- Last gear and output shaft of a model-car servo. 0.88 N m at stall, 180 degrees of swing; 50,000 a year.
- Datum: its underside on the axis, z up.
- Driven by a 14-tooth pinion, module 0.4, shift +0.45, 11.0 mm away, teeth at z 1.7 to 5.6. A 14.5 mm wheel turns above that pinion, to z 7.6.
- Lower bearing, 10 mm outside and 2.5 wide, at z 0 to 2.5, on a fixed post. Upper bearing, 6 mm bore, at z 7.9 to 10.4. A rubber ring seals on the shaft just above it.
- Horn: standard 25-tooth spline, 5.9 mm, z 12.3 to 16.9, with an M3 screw. The link pulls up to 68 N at z 23.8.
- A plastic key, 5 x 3.4 x 2.3 mm, takes the angle to a sensor below.
- A 2 mm stop pin at radius 6.1 must stand 2.6 mm above the wheel.
- The stage should give 2.86 to 1.

Wheel and shaft are one turned piece, so no press joint has to carry 0.88 N m. Brass C360 cuts cleanly for the teeth, the broached spline and the thread. Both bearing seats are turned in one chucking, which keeps them in line.

The ratio asks for 40 teeth, 16.8 mm across the tips. The face is 3.8 mm, of which 3.5 meets the pinion. The lower bearing sits in a pocket in the underside and adds no height. The key's pocket lies above it.

A 6.6 mm shoulder passes the wheel beside it by 0.46 and stops 0.1 short of the upper bearing. The 5.99 journal above serves both bearing and seal.

The teeth are the weakest spot. At stall they take 880 / 8 = 110 N, and if one tooth bears it all at its tip, its root sees 110 / (3.5 x 0.4 x 0.39) = 201 MPa by Lewis, about two thirds of the 310 MPa or so at which half-hard C360 yields. They hold, but with far less to spare than the shaft.

The shaft is weakest at the 5.2 mm neck below the spline, where the M3 thread reaches in. Torsion there is 880 / 24.6 = 36 MPa, and bending is 68 x 12.1 / 12.3 = 67 MPa, well inside what half-hard brass bears.

The model, in CadQuery:

```python
"""Output gear. At neutral the stop pin points to -X, away from the other gears."""

import math
import cadquery as cq

WHEEL_4 = (0.4, 40, 0, 0.01)
PRESSURE_ANGLE = 20
END_PLAY = 0.1
LEAD_IN = 0.15
PRESS = 0.02
SLIP = 0.01
WHEEL_4_T = 3.8
SPLINE_TEETH, SPLINE_D, SPLINE_ROOT, SPLINE_LAND = 25, 5.9, 5.3, 2.4  # standard 25-tooth servo spline; land in degrees
H_SPLINE, H_SHAFT_END = 15.5, 20.1
H_OUTPUT, HUB_D, HUB_H = 3.2, 12, 1.4
BEARING_BORE, BEARING_D, BEARING_W = 6, 10, 2.5  # MR106, 218 N static, above and below
BEARING_GRIP = 0.012  # N7 in the gear; the outer rings are pressed into gear and cover, the inner rings slide onto post and journal
H_UPPER_BEARING, SHOULDER_D, RELIEF_D, RELIEF_H = 11.1, 6.6, 8.8, 0.3
NECK_D, NECK_W = 5.2, 0.6  # run-out of the spline
KEY_L = 5
KEY_W = 3.4
KEY_T = 2.3
KEY_R = 0.8
THREAD_D, THREAD_DEPTH, TAP_DRILL, DRILL_DEPTH = 3, 5.5, 2.5, 6.7  # M3 for the horn screw, depths
STOP_R = 6.1
STOP_D = 2
STOP_SUNK = 2.4


def level(z):
    return cq.Workplane("XY", origin=(0, 0, z))


def polar(r, degrees):
    return r * math.cos(math.radians(degrees)), r * math.sin(math.radians(degrees))


def tip_d(gear):
    module, teeth, shift, _ = gear
    return module * (teeth + 2 + 2 * shift)


def gear_outline(outline, gear):
    """Involute spur teeth, the first on +X, drawn on the workplane outline."""
    module, teeth, shift, thinning = gear
    alpha = math.radians(PRESSURE_ANGLE)
    pitch, tip = module * teeth / 2, tip_d(gear) / 2
    base, root = pitch * math.cos(alpha), tip - 2.25 * module
    thickness = module * (math.pi / 2 + 2 * shift * math.tan(alpha)) - thinning

    def flank(r, at, side):
        roll = math.acos(min(1, base / r))
        return polar(r, at + side * math.degrees(thickness / pitch / 2 + math.tan(alpha) - alpha - math.tan(roll) + roll))

    start, step = max(base, root), 360 / teeth
    middle = (start + tip) / 2
    outline = outline.moveTo(*flank(root, 0, -1))
    for k in range(teeth):
        at = k * step
        if start > root:
            outline = outline.lineTo(*flank(start, at, -1))
        outline = (
            outline.threePointArc(flank(middle, at, -1), flank(tip, at, -1))
            .threePointArc(polar(tip, at), flank(tip, at, 1))
            .threePointArc(flank(middle, at, 1), flank(start, at, 1))
        )
        if start > root:
            outline = outline.lineTo(*flank(root, at, 1))
        outline = outline.threePointArc(polar(root, at + step / 2), flank(root, at + step, -1))
    return outline.close()


def spline_points(less=0, first=0):
    """Corners of the 25 vee teeth, four a tooth."""
    step, tip, root = 360 / SPLINE_TEETH, (SPLINE_D - less) / 2, (SPLINE_ROOT - less) / 2
    half, foot = SPLINE_LAND / 2, (step - SPLINE_LAND) / 2
    return [polar(r, first + k * step + a) for k in range(SPLINE_TEETH) for r, a in ((root, -foot), (tip, -half), (tip, half), (root, foot))]


def output_profile():
    """Radius and height of the output gear's outside, from the hub up."""
    neck, end = H_SPLINE - NECK_W - H_OUTPUT, H_SHAFT_END - H_OUTPUT
    seat, face, journal = H_UPPER_BEARING - END_PLAY - H_OUTPUT, HUB_H + WHEEL_4_T, (BEARING_BORE - SLIP) / 2
    return [(HUB_D / 2 - 0.2, 0), (HUB_D / 2, 0.2), (HUB_D / 2, HUB_H), (tip_d(WHEEL_4) / 2, HUB_H), (tip_d(WHEEL_4) / 2, face), (SHOULDER_D / 2, face), (SHOULDER_D / 2, seat),
            (journal, seat), (journal, neck - 0.2), (journal - 0.2, neck), (NECK_D / 2, neck), (NECK_D / 2, H_SPLINE - H_OUTPUT), (SPLINE_D / 2, H_SPLINE - H_OUTPUT),
            (SPLINE_D / 2, end - 0.4), (SPLINE_D / 2 - 0.4, end)]


def pocket_profile():
    """Radius and height of the lower bearing's pocket, from its mouth in."""
    bore, depth = (BEARING_D - BEARING_GRIP) / 2, BEARING_W
    return [(bore + 0.3, 0), (bore, 0.3), (bore, depth), (RELIEF_D / 2, depth), (RELIEF_D / 2, depth + RELIEF_H)]


end, pocket, face = H_SHAFT_END - H_OUTPUT, BEARING_W, HUB_H + WHEEL_4_T
point = end - DRILL_DEPTH - 0.3 * TAP_DRILL
gear = (
    cq.Workplane("XZ")
    .polyline([(0, pocket + RELIEF_H), *pocket_profile()[::-1], *output_profile(), (THREAD_D / 2 + LEAD_IN, end), (THREAD_D / 2, end - LEAD_IN),
               (THREAD_D / 2, end - THREAD_DEPTH), (TAP_DRILL / 2, end - THREAD_DEPTH), (TAP_DRILL / 2, end - DRILL_DEPTH), (0, point)])
    .close()
    .revolve(360, (0, 0, 0), (0, 1, 0))
)

tooth_gaps = gear_outline(level(HUB_H).circle(tip_d(WHEEL_4)), WHEEL_4).extrude(WHEEL_4_T)
gear = gear.cut(tooth_gaps)

spline_gaps = level(H_SPLINE - H_OUTPUT).circle(SPLINE_D).polyline(spline_points()).close().extrude(H_SHAFT_END - H_SPLINE)
gear = gear.cut(spline_gaps)

# pocket for the drive key
key = level(pocket + RELIEF_H).rect(KEY_L, KEY_W).extrude(KEY_T).edges("|Z").fillet(KEY_R)
gear = gear.cut(key)

stop_r, drill_r = (STOP_D - PRESS) / 2, (STOP_D - 0.1) / 2
stop_hole = (
    cq.Workplane("XZ", origin=(-STOP_R, 0, face))
    .polyline([(0, 0), (stop_r, 0), (stop_r, -STOP_SUNK), (drill_r, -STOP_SUNK), (0, -STOP_SUNK - 0.3 * (STOP_D - 0.1))])
    .close()
    .revolve(360, (0, 0, 0), (0, 1, 0))
)
gear = gear.cut(stop_hole)

result = gear
```
